We need a short fixed axle on which one wheel of a toy cart spins, dry, at about 220 rpm. Yearly need: 80,000.

Measure from the bracket's outer face, a flat boss 9 mm across.
- Inward, the boss has a keyed seat 4.7 mm long: 4.25 mm round with four flats, 3.6 mm across. Its mouth is flared at about 45° to 4.75 mm across at the boss face. The rest of the bracket lies 1.3 mm behind the boss face.
- Outward comes the ABS wheel. Its bore is 5.8 mm, and it is 9.6 mm long between two recesses, each 10.4 mm across and 1.7 mm deep. It must not touch the bracket.
- Elastic collars, 5.5 mm long with a 4.0 mm bore and a 3.5 mm bead halfway along, keep things in place: two behind the bracket, one outside the wheel. Children push them on.

The wheel load is 15 N, or 30 N on an uneven table, 6.3 mm out from the boss. The wheel must spin however hard the outer collar is pushed.

Acetal runs dry against an ABS wheel and moulds to shape.

The shank is 4.15 mm round with flats at 3.5 mm, so it cannot turn in its seat. A 9 mm flange, 1.2 mm thick, lies on the boss and holds the wheel's face 0.8 mm clear of the rest of the bracket when the wheel runs square. The journal is 5.6 mm across and 10.1 mm long. It ends in a shoulder that stops the outer collar, which leaves the wheel 0.5 mm of end play.

Three grooves take the collars' beads. The inner two are set 0.2 mm toward the flange, so their collars draw it onto the boss.

Bending at the boss is 15 x 6.3 = 94 N mm. Taken as a 3.5 mm round bar, the shank sees 22 MPa, and 45 at 30 N, against about 60 for acetal.

Bending is greatest at the corner between shank and flange. A sharp corner at least doubles the stress there, to some 45 MPa, and 90 at 30 N, which may crack the axle. So the corner is rounded by 0.3 mm, on the flats too. The rounding ends 4.15 + 2 x 0.3 = 4.75 mm across, as wide as the flared mouth of the seat, and lies within it. Even then it sees about 1.8 times the plain stress, or 45 x 1.8 = 81 MPa at 30 N, still past 60. Acetal can yield a little there and bear a single load, as the plain stress stays at 45, but repeated loads may crack it. So moulded axles must still be loaded to 30 N, again and again, to show that they hold. If any cracks, the shank must be made thicker, and the bracket's seat and the collars changed to suit.

Two flutes core out the journal fore and aft, at mid-height, where bending is least. The seat also takes the axle a quarter turn round, with the flutes above and below. That does no harm: the fluted section, about 10 mm³, then sees at most 189 / 10 = 19 MPa at 30 N, and the wheel still runs on the journal's round ends. The axle is injection moulded lying down, so flats and flutes draw.

The part in build123d (millimetres):

```python
"""Axle. A stub axle along z; its flange lies on the bracket at z = 0. The shank below is keyed in the bracket, and the wheel runs on the journal above."""

from math import radians, tan
from build123d import *

PITCH = 15
GAP = 0.2                        # between neighbouring pieces of the cart, which is laid out in steps of PITCH
UNIT = PITCH - GAP
PLATE = 3.5
LEAD_IN = 0.3
DRAFT = 1
DEEP_DRAFT = 0.6                 # of the bracket's inner face
COLUMNS = 5
LIP_PLAY = 0.1
LIP_X = UNIT / 2 + LIP_PLAY      # from the screw that holds the bracket to the cart
LEG_X = LIP_X + PLATE
LEG_OUT = LEG_X + PLATE
AXLE_DROP = 0.75 * PITCH         # from the top of the cart's deck down to the axle
BOSS_D, BOSS_H = 9, 1.3          # lengthens the axle's seat and bears its flange
HUB_W = 13
RECESS_DEPTH = 1.7
HUB_BORE = 5.8
AXLE_D, AXLE_FLATS = 4.15, 3.5
ROOT_R = 0.3                     # rounds the corner between shank and flange, within the flared mouth of the bracket's seat
AXLE_L = 3 * PITCH
AXLE_TIP_X = 65
FLANGE_T, FLANGE_SLOPE = 1.2, 0.2   # the flange lies on the bracket's boss, and falls away from the hub toward its rim
RUN_PLAY, END_PLAY = 0.2, 0.5    # of the hub on the journal
JOURNAL_D = HUB_BORE - RUN_PLAY
JOURNAL_L = HUB_W - 2 * RECESS_DEPTH + END_PLAY
FLUTE_W, FLUTE_DEPTH, FLUTE_LAND = 1.4, 1.9, 1.5   # two flutes core out the journal, fore and aft, and leave its ends round
GROOVE_D, GROOVE_R = 3.4, 0.85   # one for each collar
GROOVE_DRAW = 0.2                # the inner grooves are set toward the flange by this, so that their collars draw it onto its boss
COLLAR_L = 5.5
BOLT_X = (COLUMNS - 1) / 2 * PITCH
LEG_FACE_X = BOLT_X + LEG_X + (AXLE_DROP - PLATE) * tan(radians(DEEP_DRAFT))   # where the first inner collar bears
FLANGE_X = BOLT_X + LEG_OUT + BOSS_H
INNER_COLLARS_X = [LEG_FACE_X, LEG_FACE_X - COLLAR_L]
SIDES = (1, -1)                  # the flutes' two sides, fore and aft along y

land, journal, shoulder = AXLE_D / 2, JOURNAL_D / 2, FLANGE_T + JOURNAL_L
tip = AXLE_TIP_X - FLANGE_X
heel = tip - AXLE_L
grooves = [shoulder + COLLAR_L / 2, *[x - FLANGE_X - COLLAR_L / 2 + GROOVE_DRAW for x in INNER_COLLARS_X]]
with BuildPart() as axle:
    # shank, flange
    with BuildSketch(Plane.XZ):
        Polygon((0, heel), (land - LEAD_IN, heel), (land, heel + LEAD_IN), (land, 0), (BOSS_D / 2, 0),
                (BOSS_D / 2, FLANGE_T - FLANGE_SLOPE), (journal + 2 * LEAD_IN, FLANGE_T), (journal, FLANGE_T),
                (journal, shoulder - LEAD_IN / 2), (journal - LEAD_IN / 2, shoulder), (land, shoulder),
                (land, tip - LEAD_IN), (land - LEAD_IN, tip), (0, tip), align=None)
        with Locations(*[(GROOVE_D / 2 + GROOVE_R, z) for z in grooves]):
            Circle(GROOVE_R, mode=Mode.SUBTRACT)
    revolve(axis=Axis.Z)
    for start, stop in ((heel, 0), (shoulder, tip)):
        with BuildSketch(Plane.XY.offset(start)):
            Circle(BOSS_D)
            Rectangle(AXLE_FLATS, AXLE_FLATS, rotation=45, mode=Mode.SUBTRACT)
        extrude(amount=stop - start, mode=Mode.SUBTRACT)
    # the corner between shank and flange, along lands and flats
    fillet(axle.edges().filter_by(lambda e: e.center().length < land + ROOT_R), ROOT_R)
    for side in SIDES:
        with BuildSketch(Plane((0, side * (journal - FLUTE_DEPTH), FLANGE_T + JOURNAL_L / 2), x_dir=(0, 0, 1), z_dir=(0, side, 0))):
            SlotOverall(JOURNAL_L - 2 * FLUTE_LAND, FLUTE_W)
        extrude(amount=journal, taper=-DRAFT, mode=Mode.SUBTRACT)

result = axle.part
```
